On a sweeper's broom cradle, each float spring hooks into a flat ear. The ear is bolted on beside a round post, but has to stand further out than the post reaches.

- The post is 30 mm across, with an M16 thread in its flat end. Datum: that end face. The post is painted with the cradle.
- The ear's inner face must stand 23 mm from the datum. The ear is 8 mm thick and has an 18 mm hole.
- An M16 bolt passes through ear and distance piece into the post.
- The spring pulls across the bolt with up to 1.53 kN, 27 mm from the datum.
- The joint must not open or slip, and is exposed to spray.
- Ear and distance piece go on after the cradle has been hung.
- Two per machine, 80 a year.

The joint stays shut only if clamping outweighs bending. The spring bends it by 1,530 N × 27 mm = 41 N·m at the post.

I saw 23 mm from thick S355 tube, 30 mm outside with an 18 mm bore. It covers the whole end of the post and clears the bolt. On that ring the bending makes 18 MPa at the edge, and its area is 452 mm². About 8 kN of bolt force is enough to keep it pressed all round. An M16 bolt tightened to 50 kN gives 110 MPa, six times as much and still low for the steel.

At a friction of 0.12 the same force resists 6 kN of slip, against a pull of 1.53. Two square saw cuts make the piece. It is zinc-plated, because thick paint under a clamped face would creep and slacken the bolt. For the same reason the post's end face must be masked when the cradle is painted. It stays free of grease, which would let the joint slip sooner; against rust, the seam is painted over once the bolt is tight.

The model, in FreeCAD:

```python
"""Ear spacer."""

import FreeCAD as App
import Part
from FreeCAD import Vector

CHEEK_X = 15
FLOAT_X = 92
SPRING_POST = (30, 50)
SPRING_EAR = (30, 8)
EAR_X, EAR_HOLE = FLOAT_X - SPRING_EAR[1] / 2, 18  # the ears go on once the cradle hangs, for the posts alone pass between its hangers

d = SPRING_POST[0]
wall = (SPRING_POST[0] - EAR_HOLE) / 2
length = EAR_X - CHEEK_X - SPRING_POST[1]

result = Part.makeCylinder(d / 2, length).cut(Part.makeCylinder(d / 2 - wall, length))
Part.show(result)
```
